This part closes the foot of a single-acting lift cylinder in a forklift mast, stands on a steel plate, is held from below by one M12 bolt on the axis, and lets the oil in. The barrel, 100 mm outside and 80 mm inside, begins 65 mm above the plate and is welded on; the piston must come to rest 10 mm higher and start again under full load, at pressures up to 18 MPa. The hose fitting, M16 x 1.5 with a bonded seal, points sideways at a 36 mm hole in a neighbouring wall, whose centre is 40 mm above the plate. Yearly need: 150.

At 18 MPa the piston and oil press down with 5,027 mm² x 18 = 90 kN, so the base is a solid block that passes this straight to the plate. It is turned from S355, which welds well to the barrel.

The top has a 79.7 mm pilot that centres the barrel. Below it the edge is bevelled at 30°. With the same bevel on the barrel this makes a 60° groove, welded right through with the pilot as backing.

The piston lands on a boss only 20 mm wide and 2 mm high. Oil therefore stands under nearly the whole piston from the start and can lift the full load. Landing flat would shut it out.

The port enters 40 mm up, opposite the wall's hole, in a 27 mm spot face that gives the bonded seal a flat seat. A 14.5 mm bore runs inward and meets a 9 mm hole, 16 mm off the axis, that rises beside the boss. The hole for the M12 thread ends about 6 mm below the cross bore.

CAD program (FreeCAD, mm):

```python
"""Free base."""

from math import radians, tan

import FreeCAD as App
import Part
from FreeCAD import Vector

PITCH = {3: 0.5, 4: 0.7, 5: 0.8, 6: 1, 8: 1.25, 10: 1.5, 12: 1.75, 16: 2, 20: 2.5}
FREE_STROKE = 500
FREE_RAM = dict(bore=80, barrel=100, rod=50, bush=55, stop=76, length=765, collar=112, thread=90, stroke=FREE_STROKE)
RAM_BASE_H = 65
RAM_PILOT = 10
RAM_PORT_Z = 40
WELD_ROOT, WELD_BEVEL = 1.5, 30  # base and barrel form a V groove of 60 degrees, welded right through onto the pilot as its backing; the bead is left undrawn
OIL_HOLE = 9
OIL_HOLE_X = 16
PORT_SPOT = (27, 3.5)
FORE = Vector(1, 0, 0)


def spun(profile):
    """The solid of a half section, given as (diameter, z)."""
    points = [Vector(d / 2, 0, z) for d, z in profile]
    face = Part.Face(Part.makePolygon(points + points[:1]))
    return face.revolve(Vector(0, 0, 0), Vector(0, 0, 1), 360)


def drilled(d, depth):
    """Blind hole, with the drill's point."""
    return spun([(0, 0), (d, 0), (d, depth), (0, depth + 0.3 * d)])


def tapped(size, depth):
    """Blind thread, drilled three pitches deeper."""
    core = size - PITCH[size]
    end = depth + 3 * PITCH[size]
    return spun([(0, 0), (size, 0), (size, depth), (core, depth), (core, end), (0, end + 0.3 * core)])


def weld_groove(ram):
    """The diameter of the root face, and the height of each bevel."""
    root = ram["bore"] + 2 * WELD_ROOT
    return root, round((ram["barrel"] - root) / 2 * tan(radians(WELD_BEVEL)), 1)


def base_section(ram):
    """The piston comes down on the boss, so that the oil round it has the whole face to push on."""
    top, (root, bevel) = RAM_BASE_H + RAM_PILOT, weld_groove(ram)
    return [(0, 0), (ram["barrel"] - 2, 0), (ram["barrel"], 1), (ram["barrel"], RAM_BASE_H - bevel), (root, RAM_BASE_H), (ram["bore"] - 0.3, RAM_BASE_H), (ram["bore"] - 0.3, top - 3), (ram["bore"] - 2.3, top - 2), (20, top - 2), (20, top), (0, top)]


PORT_DEPTH, PORT_BORE = 12, 14.5  # M16 x 1.5


def port_x(ram):
    return PORT_SPOT[1] - ram["barrel"] / 2


def port_length(ram):
    return OIL_HOLE_X + 6 - port_x(ram)


ram = FREE_RAM

port = Vector(port_x(ram), 0, RAM_PORT_Z)
port_place = App.Placement(port, App.Rotation(Vector(0, 0, 1), FORE))

p = spun(base_section(ram))
p = p.cut(tapped(12, 18))
p = p.cut(Part.makeCylinder(OIL_HOLE / 2, RAM_BASE_H + RAM_PILOT - RAM_PORT_Z, Vector(OIL_HOLE_X, 0, RAM_PORT_Z)))
p = p.cut(Part.makeCylinder(PORT_SPOT[0] / 2, 10, port, -FORE))
p = p.cut(Part.makeCylinder(16 / 2, PORT_DEPTH, port, FORE))
p = p.cut(drilled(PORT_BORE, port_length(ram)).transformed(port_place.toMatrix()))

result = p
Part.show(result)
```
